The middle leg of a three-leg transformer core carries one phase's flux between the lower and upper yoke, inside a rectangular coil.

- 22.9 V a turn at 50 Hz, with a flux density of 1.7 T at most.
- The coil's opening is 188 x 394 mm with corners of 54 mm radius. It is lowered over the leg, so keep at least 3 mm clear all round.
- The yokes' centre lines are 880 mm apart. The coil and its end supports need 700 mm between the yokes.
- Each yoke will match the leg's section, and be notched to its centre line with a right-angled V to receive the leg's end.
- No-load loss of the whole transformer: 3.2 kW at most, so the joints matter.
- Use few different sizes of material, to keep it cheap.
- It works in oil of up to 94 °C. 200 a year.

At 1.7 T the leg needs 22.9 / (4.44 x 50 x 1.7) = 0.0607 m² of steel. A plain rectangle would use the opening best, but a 180 x 370 mm one would run into the coil's round corners.

Three widths solve that. The middle 300 mm of the stack is 180 mm wide, the next 23 mm on each side 160, and the outer 12 mm on each side 120. The steps follow the corner and stay 3.5 mm clear. The gross section is 642 cm². With 96% of it steel, 617 cm² remain, which gives 1.67 T.

Grain-oriented steel has low loss only along its rolling direction, so the strips run lengthwise. Both ends are cut to a right-angled point, 880 mm from tip to tip. The flux then turns into the yoke across two 45° joints, with a short path across the grain. The widest strips have their shoulders 700 mm apart, as the coil needs.

If all strips ended in line, each joint would be an air gap right through the core, and would raise the magnetising current and the loss. So the strips are stacked in step laps: each group of two is shifted 5 mm lengthwise from the last, in five steps from 10 mm below the middle to 10 mm above, and then over again. The yokes' designer is asked to cut the notches to suit: where a group stands 10 mm high, 10 mm deeper in the upper yoke and 10 mm shallower in the lower, and so on for each step. The flux then passes each gap through the neighbouring strips, and all strips of one width stay alike. The model draws the laps as one plane, at their middle position.

The strips are 0.27 mm thick, against eddy currents. They are sheared and stacked, which needs no blanking die.

The model, in CadQuery:

```python
"""Centre leg, lying along Y with its middle on the origin. Its step laps are drawn as one plane."""

import cadquery as cq

WINDOW_H = 700
PACKETS = ((180, 300), (160, 346), (120, 370))  # strip width, depth of stack: 22.9 V a turn at 1.67 T
CORE_W = PACKETS[0][0]
YOKE_CENTRES = WINDOW_H + CORE_W


def stacked(strip):
    """Packets of sheared strip, stacked along Z; strip gives the outline for half a strip's width."""
    part = cq.Workplane("XY")
    for width, depth in PACKETS:
        part = part.polyline(strip(width / 2)).close().extrude(depth / 2, both=True)
    return part


end = YOKE_CENTRES / 2

result = stacked(lambda h: [(0, -end), (h, h - end), (h, end - h), (0, end), (-h, end - h), (-h, h - end)])
```
